Closes the back of a strain wave gear in a robot's elbow and carries the rear end of its hollow input shaft.

Datum: the back face of the gear's fixed ring.

- Ring: Ø110 mm, with a recess of Ø88, 2 deep. Sixteen M4 screws on Ø100 come from behind, through this part and the ring.
- Ball bearing 35 × 47 × 7, its front face 2 inside the recess. It alone locates the shaft, and a spring pushes it backward with 100 N.
- Oil seal 35 × 47 × 7 behind the bearing, to keep the gear's grease in.
- The elbow's bore round the part is Ø110.1 and ends 10 behind the datum; a Ø104 opening follows.
- A belt pulley turns 15.6 behind the datum.
- Grease must be filled and drained from behind.
- 3,700 rpm. 300 a year.

Everything here is concentric, so the part is turned from 6061-T6 bar. A spigot of Ø87.96, 2 long, centres it in the ring's recess. As drawn it has no room at its end, for the recess is just 2 deep: with 0.1 of error on each length it can hold the flange up to 0.2 off the ring. It must be shortened to 1.8 before the part is made; the bearing stays where it is and stands 0.2 proud. The flange is Ø109.6 and 8 thick, and slips into the elbow's bore.

The bearing's seat opens at the front and is 47.02 wide, which leaves a thin film for retaining compound. That bond fixes the bearing both ways, as it alone locates the shaft. Behind it a lip 1 mm thick, bored to Ø43, takes the spring's 100 N and parts the bearing from the seal.

Bearing, lip and seal need 15 mm together, more than flange and spigot give. A hub of Ø57 therefore reaches 5 further back, and still clears the pulley by 2.6.

The sixteen screw heads are sunk 4.5 deep. Two M6 holes, opposite each other at radius 36, go right through for grease in and out, and are plugged.

The part in CadQuery (millimetres):

```python
"""Axis 4 input cover. z = 0 is the front of the gear's fixed ring and z points forward; the brief's datum, the ring's back face, lies at z = -14."""

import cadquery as cq

FIT = 0.04
SNUG = 0.02  # the bearing's seat is so much wider than the bearing, for retaining compound
CLEAR = {3: 3.4, 4: 4.5, 5: 5.5, 6: 6.6, 8: 9, 10: 11, 12: 13.5}
NARROW_SINK = (7.5, 4.5)  # across and deep, for an M4 head in a narrow rim
REAR_BEARING_4 = (35, 47, 7)
INPUT_SEAL_4 = (35, 47, 7)
SPLINE_STEP = 2
INPUT_COVER, INPUT_LIP, INPUT_PLUG_R = 8, 1, 36  # thickness, lip between bearing and seal, place of the grease plugs

# size 32, a gear set without bearings
FLANGE, THICK, RECESS = 110, 14, 88
CIRCLE, SCREWS = 100, 16

EDGE = 0.4
COLLAR_START = 180 / SCREWS
COVER_BACK, REAR_SEAT = -THICK - INPUT_COVER, SPLINE_STEP - THICK
LIP = REAR_SEAT - REAR_BEARING_4[2] - INPUT_LIP
START = LIP - INPUT_SEAL_4[2]


def disc(d, z0, z1):
    """A round piece about z, from z0 to z1."""
    return cq.Workplane("XY", origin=(0, 0, z0)).circle(d / 2).extrude(z1 - z0)


# flange, seal boss and the spigot that centres the cover in the gear
body = (
    disc(FLANGE - 0.4, COVER_BACK, -THICK)
    .edges("%CIRCLE")
    .chamfer(EDGE)
    .union(disc(INPUT_SEAL_4[1] + 10, START, COVER_BACK))
    .union(disc(RECESS - FIT, -THICK, REAR_SEAT))
)

# seats of the seal and the bearing, with the lip between them
body = (
    body.cut(disc(INPUT_SEAL_4[1], START, LIP))
    .cut(disc(REAR_BEARING_4[1] - 4, LIP, LIP + INPUT_LIP))
    .cut(disc(REAR_BEARING_4[1] + SNUG, LIP + INPUT_LIP, REAR_SEAT))
)
body = body.faces("<Z or >Z").edges().chamfer(EDGE)
body = body.edges(cq.selectors.RadiusNthSelector(0)).chamfer(EDGE)

back = cq.Workplane(cq.Plane(origin=(0, 0, COVER_BACK), xDir=(1, 0, 0), normal=(0, 0, -1)))

# M4 screws whose heads lie under the face of a narrow rim
body = (
    body.copyWorkplane(back)
    .polarArray(CIRCLE / 2, COLLAR_START, 360, SCREWS)
    .cboreHole(CLEAR[4], *NARROW_SINK)
)

# M6 threads: grease in and out
body = (
    body.copyWorkplane(back)
    .pushPoints([(0, INPUT_PLUG_R), (0, -INPUT_PLUG_R)])
    .hole(6)
)

result = body
```
